- Needed: 1,200 a year, to close the cable duct on the outside of a robot's shoulder and protect the harness from knocks.
- Datum: the shoulder axis and the duct's open face.
- Duct outline, corners in mm: (-72,0) (-55,75) (38,75) (156,-62) (166,-93) (210,-135) (264,-161) (260,-245) (218,-266) (108,-229) (-64,-60), well rounded.
- M6 threads in the duct's rim: (-38,-74) (45,-156.5) (122,-225.5) (252.5,-239) (255.5,-167) (36,63) (92,0.5) (-49,50.5).
- The harness is 39 mm thick. Its centre runs 14 mm outside the open face, from the duct's lower end to the shoulder axis. A nylon ring on the same centre guides it at (106,-109.5); the ring is 45 mm across and 12 mm wide.
- The cables have no joints inside. Dust and splashes.

The harness stands 33.5 mm out of the duct, so a flat lid will not do. I make a shallow dished cover, 43 mm high with a 5 mm wall, which leaves 4.5 mm over the cables and 1.5 mm over their guide ring. The curved outline and the dish come straight from a sand mould in A356, and the sides lean in by 2.5 mm for draft. Only the rim is milled.

The flange is 6 mm thick and about 15 mm wide, and seven screws sit on it. The eighth thread, at (-49,50.5), lies 11 mm in from the edge. A 10 mm screw head there would run into the fillet at the foot of the dish's wall. I fill out that corner of the crown instead and sink the head in its top, with a long screw through the solid metal. Straight sides on that filled-out corner would drag in the sand for 34 mm, so they spread by 1 mm toward the flange, about 1.5 degrees.

The model, in build123d:

```python
"""Duct cover. The shoulder axis runs along y at x = -150, z = 565; the duct's open face is at y = -286, and the crown points to -y."""

from collections import namedtuple
from functools import cache
from math import radians, sin, tan
from build123d import *

Flat = namedtuple("Flat", "side at")  # a machined face
Bore = namedtuple("Bore", "side at centre d depth fit", defaults=[False])  # a fit has a lead-in; H7, under a bearing M7 or N7
Drilled = namedtuple("Drilled", "side at points d depth")  # through holes
Sunk = namedtuple("Sunk", "side at points d depth")  # counterbores and spot faces
Tapped = namedtuple("Tapped", "side at points d depth blind", defaults=[True])
Blind = namedtuple("Blind", "side at points d depth reamed point", defaults=[True, None])  # ends in the drill's point
Groove = namedtuple("Groove", "side at points inside d depth")
Cup = namedtuple("Cup", "axis rim flange top foot crown edge")  # a flanged cover: three levels, two outlines, edge radius


def box(u0, u1, v0, v1, r=0):
    return [(u0, v0, r), (u1, v0, r), (u1, v1, r), (u0, v1, r)]


PITCH = {4: 0.7, 5: 0.8, 6: 1, 8: 1.25, 10: 1.5, 12: 1.75, 16: 2, 20: 2.5}
CLEAR = {4: 4.5, 5: 5.5, 6: 6.6, 8: 9, 10: 11, 12: 13.5, 16: 17.5, 20: 24}
SINK = {5: 10, 6: 11, 8: 14, 10: 18, 12: 20, 16: 26}
REAMER_ROOM = 0.5  # drilled beyond a reamed hole
LEAD = 0.5  # lead-in chamfers
BLEND = 3  # rounds the top edge of the filled-out corner
DRILL_POINT = 140
COVER_WALL = 5
COVER_FLANGE = 15
DUCT = [(-222, 565, 60), (-205, 640, 36), (-112, 640, 30), (6, 503, 20), (16, 472, 20), (60, 430, 40), (114, 404, 8), (110, 320, 10), (68, 299, 20), (-42, 336, 40), (-214, 505, 50)]
DUCT_TOP = -286
DUCT_COVER = Cup("y", DUCT_TOP, -292, -329, None, None, 7)
DUCT_COVER_SCREWS = [(-188, 491), (-105, 408.5), (-28, 339.5), (102.5, 326), (105.5, 398), (-114, 628), (-58, 565.5)]
DUCT_POST_SCREW, DUCT_POST_SEAT = [(-199, 615.5)], -321  # the screw at the top corner is sunk in the crown
DUCT_CORNER = [(-198, 556, 4), (-210, 627, 11), (-134, 617, 4), (-160, 582, 10)]  # which is filled out round it; only the round of 11 shows outside the crown
CORNER_SPREAD = 1  # of its sides toward the flange, for draft
DUCT_COVER_CUTS = [Flat("+y", DUCT_TOP), Drilled("+y", DUCT_TOP, DUCT_COVER_SCREWS, CLEAR[6], 6), Drilled("+y", DUCT_TOP, DUCT_POST_SCREW, CLEAR[6], DUCT_TOP - DUCT_POST_SEAT),
                   Sunk("-y", DUCT_COVER.top, DUCT_POST_SCREW, SINK[6], DUCT_POST_SEAT - DUCT_COVER.top)]


def unit(side):
    return Vector(*[(-1 if side[0] == "-" else 1) * (a == side[-1]) for a in "xyz"])


def spot(side, at, p=(0, 0)):
    return Vector({"x": (at, p[0], p[1]), "y": (p[0], at, p[1]), "z": (p[0], p[1], at)}[side[-1]])


def on(side, at, p=(0, 0), spin=0):
    """A place on that side, with z pointing out of it."""
    return Location(Plane(spot(side, at, p), (0, 1, 0) if side[-1] == "x" else (1, 0, 0), unit(side))) * Rot(0, 0, spin)


def level(axis, at):
    return {"x": Plane.YZ.offset(at), "y": Plane.XZ.offset(-at), "z": Plane.XY.offset(at)}[axis]


def outline(points):
    """A sketch through the corners, rounded where they carry a radius."""
    corners = []
    for before, here, after in zip([points[-1], *points], points, [*points[1:], points[0]]):
        p, r = Vector(*here[:2]), here[2] if len(here) > 2 else 0
        a, b = (Vector(*before[:2]) - p).normalized(), (Vector(*after[:2]) - p).normalized()
        half = radians(a.get_angle(b)) / 2
        corners.append([p + a * (r / tan(half)), p + (a + b).normalized() * (r / sin(half) - r), p + b * (r / tan(half))] if r else [p])
    with BuildSketch() as sketch:
        with BuildLine():
            for corner, following in zip(corners, [*corners[1:], corners[0]]):
                if len(corner) > 1:
                    ThreePointArc(*corner)
                Line(corner[-1], following[0])
        make_face()
    face = sketch.sketch.face()
    return face if face.normal_at().Z > 0 else -face


def inset(points, by, least=2):
    """The outline, smaller all round, with no radius under least."""
    sense = 1 if sum(p[0] * q[1] - q[0] * p[1] for p, q in zip(points, [*points[1:], points[0]])) > 0 else -1
    out = []
    for before, here, after in zip([points[-1], *points], points, [*points[1:], points[0]]):
        p, r = Vector(*here[:2]), here[2] if len(here) > 2 else 0
        a, b = (p - Vector(*before[:2])).normalized(), (Vector(*after[:2]) - p).normalized()
        q = p + Vector(-a.Y - b.Y, a.X + b.X) * (sense * by / (1 + a.dot(b)))
        out.append((q.X, q.Y, r and max(r - by * (1 if a.cross(b).Z * sense > 0 else -1), least)))
    return out


def edges_at(part, axis, at):
    index = "xyz".index(axis)
    return [e for e in part.edges() if all(abs(tuple(e @ t)[index] - at) < 1e-4 for t in (0, 0.4, 0.8))]


def slab(axis, start, end, shape, edge=0, mode=Mode.ADD, place=Location()):
    """Extrudes an outline along an axis; edge rounds its far end."""
    face = shape if isinstance(shape, Face) else outline(shape)
    with BuildPart() as body:
        extrude(level(axis, start) * face, abs(end - start), dir=unit(axis) * (1 if end > start else -1))
        if edge:
            fillet(edges_at(body.part, axis, end), edge)
    add(place * body.part, mode=mode)


def blend(axis, sections, edge=0, ruled=True, mode=Mode.ADD):
    """Lofts through (level, outline) pairs; edge rounds the last one."""
    faces = [level(axis, at) * (shape if isinstance(shape, Face) else outline(shape)) for at, shape in sections]
    with BuildPart() as body:
        loft(faces, ruled=ruled)
        if edge:
            fillet(edges_at(body.part, axis, sections[-1][0]), edge)
    add(body.part, mode=mode)


def spun(axis, profile, angle=360, mode=Mode.ADD, place=Location()):
    """Revolves (radius, level) corners about an axis; a part of a turn lies evenly about +z, or about +x if the axis is z."""
    radial = Vector(1, 0, 0) if axis == "z" else Vector(0, 0, 1)
    face = Plane((0, 0, 0), radial, radial.cross(unit(axis))) * outline(profile)
    about = Axis((0, 0, 0), unit(axis))
    with BuildPart() as body:
        revolve(face.rotate(about, -angle / 2 if angle < 360 else 0), about, angle)
    add(place * body.part, mode=mode)


def tap_drill(d):
    return round(d - PITCH[d] + 0.001, 1)


def drill_d(cut):
    """The drill for a tapped or blind hole."""
    return tap_drill(cut.d) if isinstance(cut, Tapped) else round(cut.d - 0.2 * cut.reamed, 1)


def drill_depth(cut):
    """How deep a blind hole has the drill's full diameter."""
    return cut.depth + (2.5 * PITCH[cut.d] if isinstance(cut, Tapped) else REAMER_ROOM * cut.reamed)


def cutter(cut):
    """What a hole, bore or groove takes away, below z = 0."""
    r, above = cut.d / 2, 1
    if isinstance(cut, Groove):
        with BuildPart() as body:
            spun("z", box(cut.inside / 2, r, -cut.depth, 0))
        return body.part
    if isinstance(cut, Blind) or isinstance(cut, Tapped) and cut.blind:
        core, deep, tip = drill_d(cut) / 2, drill_depth(cut), isinstance(cut, Blind) and cut.point or DRILL_POINT
        floor = [*[(r, -cut.depth), (core, -cut.depth)] * (core < r), (core, -deep), (0, -deep - core / tan(radians(tip / 2)))]
    else:
        floor = [(r, -cut.depth), (0, -cut.depth)]
    mouth = [(r + LEAD, 0), (r, -LEAD)] if isinstance(cut, Bore) and cut.fit else [(r, above)]
    with BuildPart() as body:
        spun("z", [(0, mouth[0][1]), *mouth, *floor])
    return body.part


def places(cut):
    return [cut.centre] if isinstance(cut, Bore) else cut.points


def machine(cuts):
    """Takes the bores, grooves, counterbores and holes out of the piece."""
    tools = [(cut, cutter(cut)) for cut in cuts if not isinstance(cut, Flat)]
    if tools:
        add([on(cut.side, cut.at, p) * tool for cut, tool in tools for p in places(cut)], mode=Mode.SUBTRACT)


def cup(shape, rim, corner=None):
    """A flanged cover; a corner of its crown may be filled out."""
    way = 1 if shape.top > shape.rim else -1
    with BuildPart() as cover:
        slab(shape.axis, shape.rim, shape.flange, rim, 1.5)
        blend(shape.axis, [(shape.flange - way, shape.foot), (shape.top, shape.crown)], shape.edge)
        flange = next(f for f in cover.faces() if f.inner_wires())
        fillet(flange.inner_wires()[0].edges(), 2)
        if corner:
            blend(shape.axis, [(shape.flange - way, inset(corner, -CORNER_SPREAD)), (shape.top, corner)], BLEND)
        blend(shape.axis, [(shape.rim - way, inset(shape.foot, COVER_WALL)), (shape.top - way * COVER_WALL, inset(shape.crown, COVER_WALL, 3))], 2.5, mode=Mode.SUBTRACT)
    add(cover.part)


@cache
def duct_cover_casting():
    with BuildPart() as cover:
        cup(DUCT_COVER._replace(foot=inset(DUCT, COVER_FLANGE + 0.5, 10), crown=inset(DUCT, COVER_FLANGE + 3, 10)), DUCT, DUCT_CORNER)
    return cover.part


def machined(casting, cuts):
    with BuildPart() as piece:
        add(casting)
        machine(cuts)
    return piece.part


@cache
def make_duct_cover():
    return machined(duct_cover_casting(), DUCT_COVER_CUTS)


result = make_duct_cover()
```
